On a four-wheeled crate carrier, the deck's weight comes down to each axle beam through a support at either side. This is the left one. From the axle's centre, with y toward the middle of the machine, its outer face lies 236 mm to the left. It stands on the beam's top, at height 326 mm from the ground, which reaches from y = −28 to 40 mm. It carries a deck plate whose underside is at 482 mm and which is screwed down with M6 at 217 mm left, y = −45 and 75 mm. The deck's post stands on that plate at 215 mm left, y = −106 mm. A leaning 5 mm wall, at y = −33 to −28 mm at its foot, is welded to its inner face; it leans away from the middle of the machine, reaches up to 468 mm and has no opening within 27 mm of the support but a 5.5 mm hole near its foot, at 218 mm left and height 335 mm. On uneven ground one support may take 2.9 kN. Steel frame, outdoors, painted after welding; 60 a year.

The beam offers about 70 mm of length to stand on, but the deck's screws are 120 mm apart. So the plate flares: 70 mm long at the foot and 169 mm at the top. It is laser-cut from 5 mm S235, which welds readily to the frame.

A 36 mm flange, bent inward at the top, gives the deck plate a flat seat. Its two 6.6 mm holes are drilled after bending, so the bend's tolerance doesn't move them from the outer face.

A window with rounded corners follows the flare and leaves a leg at each side. Near its top each leg is about 28 mm wide, and their middles lie at y = −57 and 72 mm. The post stands beyond them both, so they don't share its load: the leg on the wall's side is pressed with 2.9 × 178 / 129 = 4.0 kN, and the other is pulled with 1.1 kN.

The pressing load enters where the flange turns flat, about 9 mm inside the leg's middle. Alone, that leg would bend at about 300 MPa, and the steel yields at 235 MPa. So it needs the leaning wall, welded along its whole height: with 27 mm of the wall it forms a T of 275 mm², whose centre lies under the load, and the stress falls to about 15 MPa. But the wall ends 9 mm below the flange, and the bend above it gets no help: 4.0 kN × 8.5 mm = 34 N·m, on the 40 mm of bend from the support's end to as far beyond the leg's middle, is about 205 MPa, with 20 MPa more from the pressing itself. That is just under the yield and the support's weak spot; a wall carried up to the flange's underside would relieve it.

The other leg has no wall. Its screw pulls 16.5 mm inside its middle, and 18 N·m on 27 × 5 mm is about 160 MPa, with 8 MPa more from the pull itself. Bending at these two places, not the weight alone, decides the 5 mm.

The model, in CadQuery:

```python
"""Left support."""

import cadquery as cq

kingpin_x = 277
plate = 5  # frame
plate_bend = 6
slab = 10  # beam and deck plate
clear = {3: 3.4, 4: 4.5, 5: 5.5, 6: 6.6, 8: 9, 10: 11}
frame_top = 492
beam_z = 316
beam_top = beam_z + slab
support_x = 236
support_top = frame_top - slab
support_flange = 36
support_span = (-77, 92)
support_foot = (-33, 37)
support_screws = [(217, -45), (217, 75)]


def make_side_support():
    """Drawn for the right side; the left one is its mirror image."""
    shoulder = support_top - 20
    bend = plate_bend + plate
    sheet = (
        cq.Workplane("XZ", origin=(0, support_span[1], 0))
        .moveTo(support_x, beam_top)
        .lineTo(support_x, support_top - bend)
        .tangentArcPoint((support_x - bend, support_top), relative=False)
        .lineTo(support_x - support_flange, support_top)
        .lineTo(support_x - support_flange, support_top - plate)
        .lineTo(support_x - bend, support_top - plate)
        .tangentArcPoint((support_x - plate, support_top - bend), relative=False)
        .lineTo(support_x - plate, beam_top)
        .close()
        .extrude(support_span[1] - support_span[0])
    )
    side = (
        cq.Workplane("YZ")
        .polyline([
            (support_foot[0], beam_top),
            (support_foot[1], beam_top),
            (support_span[1], shoulder),
            (support_span[1], frame_top),
            (support_span[0], frame_top),
            (support_span[0], shoulder),
        ])
        .close()
        .extrude(kingpin_x)
    )
    window = (
        cq.Sketch()
        .polygon([(-9, 342), (15, 342), (62, shoulder - 8), (-46, shoulder - 8), (-9, 342)])
        .vertices()
        .fillet(9)
    )
    return (
        sheet.intersect(side)
        .cut(cq.Workplane("YZ").placeSketch(window).extrude(kingpin_x))
        .copyWorkplane(cq.Workplane("XY", origin=(0, 0, support_top)))
        .pushPoints(support_screws)
        .hole(clear[6], plate)
    )


result = make_side_support().mirror("YZ")
```
